Behind the crossbeam of a laser cutter's gantry runs a cable tray, and four arms per machine, 160 a year, hold it. Measured from the beam's rear face and lower edge, the tray's flat bottom lies 230 to 370 mm back at a height of 220 mm. The beam offers two M8 threads, one above the other, at heights 90 and 150. A rack drive travels along above the arms: up to 80 mm behind the beam it hangs down to a height of 209 mm. Tray, chain and lines put about 150 N on an arm, and the gantry accelerates at 0.8 g along the arm's length. Motor and sensor leads run crosswise close under the tray and have to get past.

The load is small; the arm's shape comes from what passes it. It is one piece of 4 mm S235, laser-cut, with a single fold.

- A 40 mm flange lies on the beam and takes both M8 screws.
- At the beam the web is 122 mm deep, from 63 to 185 mm in height. Its top stays 24 mm under the passing drive, and only from 170 mm back does it climb to the tray at 220.
- Under the tray it runs flat for the full 140 mm, as a seat to weld to. The lower edge rises to leave 25 mm at the tip.
- At the root, 150 N x 300 mm on a 122 x 4 mm section gives 4.5 MPa.
- A 70 x 24 mm slot 21 mm under the tray lets the leads through. It leaves 9 mm of metal above it.

CAD program (FreeCAD, mm):

```python
"""Tray arm. x runs rearward from the beam's front face, so the rear face is at x = 210; z is the height above the beam's lower edge."""

import math
import FreeCAD as App
import Part
from FreeCAD import Vector

REAR = Vector(1, 0, 0)
FAR = Vector(0, 1, 0)
UP = Vector(0, 0, 1)
CLEAR = {3: 3.4, 4: 4.5, 5: 5.5, 6: 6.6, 8: 9, 10: 11, 12: 13.5, 20: 22}
HEAVY = 4

BEAM_W = 210
CHANNEL_X = 510
CHANNEL_Z = 220
CHANNEL_W = 140
ARM_SCREW_ZS = (90, 150)


def about(size, middle=0):
    return middle - size / 2, middle + size / 2


def bend(x, y, radius):
    """A quarter arc about (x, y), from its low y side to its low x side."""
    d = radius * math.sqrt(0.5)
    return Part.Arc(Vector(x, y - radius, 0), Vector(x - d, y - d, 0), Vector(x - radius, y, 0)).toShape()


def line(a, b):
    return Part.makeLine(Vector(*a), Vector(*b))


def slot(x, y, z, length, width, depth):
    """A slot along x, centred on (x, z), cut from y toward +y."""
    r = width / 2
    left, right = about(length - width, x)
    edges = [
        line((left, y, z - r), (right, y, z - r)),
        Part.Arc(Vector(right, y, z - r), Vector(right + r, y, z), Vector(right, y, z + r)).toShape(),
        line((right, y, z + r), (left, y, z + r)),
        Part.Arc(Vector(left, y, z + r), Vector(left - r, y, z), Vector(left, y, z - r)).toShape(),
    ]
    return Part.Face(Part.Wire(edges)).extrude(FAR * depth)


near, far = about(CHANNEL_W, CHANNEL_X)

# the sheet starts where the bend ends; its lower edge slopes up to the channel
inner, outer = HEAVY, 2 * HEAVY
root = BEAM_W + outer
low = 60 + outer * (CHANNEL_Z - 25 - 60) / (far - BEAM_W)
corners = [(low, root), (185, root), (185, near - 60), (CHANNEL_Z, near), (CHANNEL_Z, far), (CHANNEL_Z - 25, far)]
points = [Vector(x, 0, z) for z, x in corners]
sheet = Part.Face(Part.makePolygon(points + points[:1])).extrude(FAR * HEAVY)

# the flange against the beam, with its bend
section = Part.Wire([
    bend(root, outer, outer),
    line((BEAM_W, outer, 0), (BEAM_W, 40, 0)),
    line((BEAM_W, 40, 0), (BEAM_W + HEAVY, 40, 0)),
    line((BEAM_W + HEAVY, 40, 0), (BEAM_W + HEAVY, outer, 0)),
    bend(root, outer, inner),
    line((root, HEAVY, 0), (root, 0, 0)),
])
flange = Part.Face(section).extrude(UP * (185 - low))
flange.translate(UP * low)

arm = sheet.fuse(flange).removeSplitter()
for z in ARM_SCREW_ZS:
    arm = arm.cut(Part.makeCylinder(CLEAR[8] / 2, HEAVY + 2, Vector(BEAM_W - 1, 22, z), REAR))
arm = arm.cut(slot(near + 40, -1, CHANNEL_Z - 21, 70, 24, HEAVY + 2))  # motor and sensor leads

result = arm
Part.show(result)
```
